- One shape is wanted for all six supports of a transformer's cooling fans: 3,600 a year.
- Datum: the outer face and the underside of a steel clamp beam, 80 mm high and 40 deep. There is one beam in front and one behind.
- Rear, four places: the fans' undersides are 37 below the beam's underside. Their M5 threads are 75 and 119 out from its face. Neighbouring fans meet over a bracket, with threads 20 either side of its middle.
- A rail, 5 thick, joins the rear brackets 130 out, right under the fans.
- Front, two places: the long fan hangs 25 lower and sits 25 closer to the core.
- A 5.8 mm fan cable is tied along the side edge of some brackets, left or right.
- Load in front: half of a 4.3 kg fan. Load behind: up to 2 kg of fan, and 6 N of rail 150 out.

An angle of 5 mm S235 plate, laser-cut, bent once and welded to the beam, serves both places because of its height. The upright is 67 high. Behind, it overlaps the beam's face by 25. In front, its top edge meets the beam's underside, which puts the fan 25 lower and 25 further in.

The shelf reaches 130, where the rail joins it. Its four holes, 40 x 44 apart, take the ends of two neighbouring fans; at the ends of a row one pair stays empty. They are 6.6 for M5 screws, so the fans' lengths may vary a little. A width of 60 leaves 5 beyond the screws' 10 mm washers.

The load is small: behind, (20 x 95 + 6 x 148) / (60 x 5² / 6) = 11 MPa at the bend.

A slot of 12 x 5 near each side edge takes a cable tie, so the bracket has no left or right hand. It is painted with the frame.

The model, in build123d:

```python
"""Fan bracket. y = 0 is the upright's face toward the core, and z = 0 the shelf's underside.

Behind, that is the beam's outer face and 42 below its underside; in front, 25 further in and 67 below.
"""

from build123d import *

PITCH = 360
PACKETS = [(120, 72), (115, 77), (110, 81), (100, 88), (90, 93), (75, 99), (60, 105)]
CORE_Y = PACKETS[-1][1]
STRIP_T = 4
TIE_T = 6
TUBE_H = 80
TUBE_W = 40
CLAMP_IN = CORE_Y + STRIP_T + TIE_T
CLAMP_OUT = CLAMP_IN + TUBE_W
LOWER_Z = 175
LOWER_BOTTOM = LOWER_Z - TUBE_H / 2
FAN_Y = 252
FAN_Z = 150
FAN_H = 104
REAR_FAN_L = 304
FRONT_FAN_DROP = 25
FAN_BOLT_X = 8
FAN_BOLT_Y = 22
BRACKET_W, BRACKET_T, BRACKET_REACH, BRACKET_BEND, BRACKET_HOLE = 60, 5, 130, 6, 6.6
BRACKET_Z = FAN_Z - FAN_H / 2 - BRACKET_T
BRACKET_H = LOWER_BOTTOM - BRACKET_Z + FRONT_FAN_DROP
BRACKET_HOLE_X = (PITCH - REAR_FAN_L) / 2 - FAN_BOLT_X
TIE_SLOT = (12, 5)
TIE_SLOT_EDGE = 7.5
BRACKET_TIE_Y = 27


def bent_bar(points, radius, width, thickness, cover=0):
    """Flat bar along a centre line of (y, z) points; radius is the inside one, and cover, 0 here, is added on every side of the section."""
    with BuildPart() as bar:
        with BuildLine(Plane.YZ) as path:
            FilletPolyline(*points, radius=radius + thickness / 2)
        start, second = (Vector(0, *point) for point in points[:2])
        with BuildSketch(Plane(start, x_dir=(1, 0, 0), z_dir=second - start)):
            Rectangle(width + 2 * cover, thickness + 2 * cover)
        sweep(path=path.wire())
    return bar.part


def bracket_path():
    middle = BRACKET_T / 2
    return [(BRACKET_REACH, middle), (middle, middle), (middle, BRACKET_H)]


with BuildPart() as bracket:
    add(bent_bar(bracket_path(), BRACKET_BEND, BRACKET_W, BRACKET_T))
    with Locations((0, FAN_Y - CLAMP_OUT, 0)):
        with GridLocations(2 * BRACKET_HOLE_X, 2 * FAN_BOLT_Y, 2, 2):
            Hole(BRACKET_HOLE / 2)
    with BuildSketch():
        with Locations([(side * (BRACKET_W / 2 - TIE_SLOT_EDGE), BRACKET_TIE_Y) for side in (-1, 1)]):
            SlotOverall(*TIE_SLOT, rotation=90)
    extrude(amount=BRACKET_T, mode=Mode.SUBTRACT)

result = bracket.part
```
